Filtered air, 5 l/s, has to get from a lift-out bin to a blower behind it in a floor robot, with no way for a finger to reach the impeller when the bin is out. With y to the rear and z up from the floor under the robot's centre, the bin's rear face is at y 52.7 with a 56 × 17 mm window at z 48.5; the duct also closes an opening in the bin well's rear wall at y 56, 74.5 mm wide from z 32.8 to 65.8. The blower's 26 mm inlet faces up at y 97, z 34, 3 mm foam seals both joints, two screw posts end at x ±35, y 76, z 36, and a key board must be held at z 58.3 by screws at x ±15, y 99, under a shell that lies at z 63 behind y 62; 100,000 are needed yearly.

One ABS moulding does four jobs: duct, rear wall of the well, finger guard and stand for the key board.

The passage starts about 60 × 20 mm at the bin and only narrows toward the rear, so a single slide forms it together with the front face. At the inlet's front edge it is still about 42 × 14 mm. That is 590 mm², more than the inlet's own 531 mm², so the passage doesn't throttle the air before it turns down.

The seat for the bin's seal stands 1.05 mm proud, which leaves 2.25 mm for 3 mm of foam. The underside at z 36 leaves 2 mm over the blower.

Three 1.6 mm bars span the inlet from front to rear, 6.9 mm apart, and a fourth crosses them. A plain cross would pass a 9.8 mm circle, and so let a child's finger, about 8.6 mm thick, through to the impeller just below. The gaps here are 5.3 mm wide, which keeps it out, and they still leave about 385 mm² for the air. A flange 74 mm wide fills the well's opening. Two ears take the post screws, and two bosses rise from the sloping roof to the board.

The model, in build123d:

```python
"""Fan duct."""

import math
from build123d import *

DRAFT = 0.6
THIN = 2  # inner housings
SCREW_L, PILOT, CLEAR, BOSS = 8, 2, 2.9, 5.6  # thread-forming screw 2.6 x 8
R, HEIGHT = 152.5, 74
PANEL_Y = 99
KEY_BOARD_Z = 58.3
KEY_SCREW_X = 15
WELL_Y1 = 56
WELL_TOP = 65.8
OUTLET = (56, 17)
OUTLET_Z = 48.5
FOAM_WEB = 3.2
FOAM_SEAT = 1.05
FAN_Y = 97
FAN_INLET = 26
FAN_DUCT_Z, FAN_DUCT_TOP, FAN_DUCT_X, FAN_FLANGE_X = 36, 60, 30, 37


def step(point, length, angle):
    return point[0] + length * math.cos(math.radians(angle)), point[1] + length * math.sin(math.radians(angle))


def bearing(a, b):
    return math.degrees(math.atan2(b[1] - a[1], b[0] - a[0]))


def pair(*points):
    """Each point on the left, then its mirror image on the right."""
    return [(side * x, y) for x, y in points for side in (1, -1)]


FAN_DUCT_EARS = pair((35, 76))
KEY_SCREWS = pair((KEY_SCREW_X, PANEL_Y))
ALONG_Y = Plane((0, 0, 0), x_dir=(-1, 0, 0), z_dir=(0, 1, 0))


def discs(points, d):
    with BuildSketch() as sketch:
        with Locations(*points):
            Circle(d / 2)
    return sketch.sketch


def rects(points, w, h, r=0, turn=0):
    with BuildSketch() as sketch:
        with Locations(*points):
            RectangleRounded(w, h, r, rotation=turn) if r else Rectangle(w, h, rotation=turn)
    return sketch.sketch


def rect(x0, x1, y0, y1, r=0):
    return rects([((x0 + x1) / 2, (y0 + y1) / 2)], abs(x1 - x0), abs(y1 - y0), r)


def outline(*corners):
    """A polygon; a third number rounds that corner."""
    with BuildSketch() as sketch:
        with BuildLine():
            Polyline(*(corner[:2] for corner in corners), close=True)
        make_face()
        for x, y, r in (corner for corner in corners if len(corner) == 3):
            fillet(sketch.vertices().sort_by_distance((x, y, 0))[0], r)
    return sketch.sketch


def belt(*circles):
    """The outline of a belt round circles (centre, radius), listed anticlockwise."""
    ways = [bearing(a, b) - math.degrees(math.acos((ra - rb) / math.dist(a, b))) for (a, ra), (b, rb) in zip(circles, circles[1:] + circles[:1])]
    with BuildSketch() as sketch:
        with BuildLine():
            for k, (centre, r) in enumerate(circles):
                onto, off = ways[k - 1], ways[k]
                ThreePointArc(step(centre, r, onto), step(centre, r, onto + (off - onto) % 360 / 2), step(centre, r, off))
                Line(step(centre, r, off), step(*circles[(k + 1) % len(circles)], off))
        make_face()
    return sketch.sketch


def both(sketch):
    """The sketch and its copy on the other side."""
    with BuildSketch() as twin:
        add(sketch.faces())
        mirror(about=Plane.YZ)
    return twin.sketch


def drawn(sketch, z0, z1, draft=DRAFT, plane=Plane.XY):
    """The solids of a sketch drawn from z0 to z1, narrowing by the draft on the way."""
    way, solids = plane.z_dir * math.copysign(1, z1 - z0), []
    for face in sketch.faces():
        solid = extrude(plane.offset(z0) * face, amount=abs(z1 - z0), dir=way, mode=Mode.PRIVATE).solid()
        sides = [side for side in solid.faces() if abs(side.normal_at().dot(way)) < 0.5]
        solids.append(solid.draft(sides, Plane(plane.offset(z0).origin, z_dir=way), draft) if draft else solid)
    return solids


def pad(sketch, z0, z1, draft=DRAFT, plane=Plane.XY):
    add(drawn(sketch, z0, z1, draft, plane))


def pocket(sketch, z0, z1, draft=DRAFT, plane=Plane.XY):
    add(drawn(sketch, z0, z1, draft, plane), mode=Mode.SUBTRACT)


def trim(sketch, z0, z1, draft=DRAFT, plane=Plane.XY):
    add(drawn(sketch, z0, z1, draft, plane), mode=Mode.INTERSECT)


def holes(points, d, z0, z1, plane=Plane.XY):
    pocket(discs(points, d), z0, z1, 0, plane)


def pilots(points, mouth, floor):
    """Holes for thread-forming screws."""
    pocket(discs(points, PILOT + 0.06), mouth, floor, 0.7)


def fan_duct_room():
    with BuildPart() as part:
        pad(belt(((FAN_DUCT_X, WELL_Y1 - 4), 1), ((0, FAN_Y), FAN_INLET / 2 + 3), ((-FAN_DUCT_X, WELL_Y1 - 4), 1)), FAN_DUCT_Z, HEIGHT, 0)
        floor = FAN_DUCT_Z + THIN
        trim(outline((WELL_Y1 - 2, floor), (FAN_Y + 20, floor + 0.7), (FAN_Y + 20, 46), (WELL_Y1 - 2, FAN_DUCT_TOP - 1.5)), -R, R, 0, Plane.YZ)
    return part.part


with BuildPart() as part:
    pad(belt(((FAN_DUCT_X, WELL_Y1 - 4), 3.2), ((0, FAN_Y), FAN_INLET / 2 + 5.2), ((-FAN_DUCT_X, WELL_Y1 - 4), 3.2)), FAN_DUCT_Z, HEIGHT)
    trim(outline((WELL_Y1, FAN_DUCT_Z), (FAN_Y + 20, FAN_DUCT_Z), (FAN_Y + 20, 48), (WELL_Y1, FAN_DUCT_TOP)), -R, R, 0, Plane.YZ)
    for end in (WELL_TOP, FAN_DUCT_Z - 3):
        pad(rect(-FAN_FLANGE_X, FAN_FLANGE_X, WELL_Y1 - 5, WELL_Y1 + 2.2), FAN_DUCT_Z, end)
    pocket(rect(-R, R, -R, WELL_Y1), 0, HEIGHT, 0)
    pad(rects([(0, OUTLET_Z)], OUTLET[0] + 2 * FOAM_WEB + 7, OUTLET[1] + 2 * FOAM_WEB + 4.4, 5), WELL_Y1, WELL_Y1 - FOAM_SEAT, 10, ALONG_Y)
    pad(both(belt((FAN_DUCT_EARS[0], 3.8), ((18, FAN_DUCT_EARS[0][1]), 6))), FAN_DUCT_Z, FAN_DUCT_Z + THIN, 0)
    pad(discs(KEY_SCREWS, BOSS + 0.3), FAN_DUCT_Z + 12, KEY_BOARD_Z)
    add(fan_duct_room(), mode=Mode.SUBTRACT)
    pilots(KEY_SCREWS, KEY_BOARD_Z, KEY_BOARD_Z - SCREW_L + 0.8)
    guard = rects([(0, FAN_Y)], FAN_INLET + 2, 1.6) + rects([(x, FAN_Y) for x in (-6.9, 0, 6.9)], 1.6, FAN_INLET + 2)  # its gaps of 5.3 keep a child's finger from the impeller
    pocket(discs([(0, FAN_Y)], FAN_INLET) - guard, FAN_DUCT_Z, FAN_DUCT_Z + 4, 0)
    holes(FAN_DUCT_EARS, CLEAR, FAN_DUCT_Z, FAN_DUCT_Z + THIN)

result = part.part
```
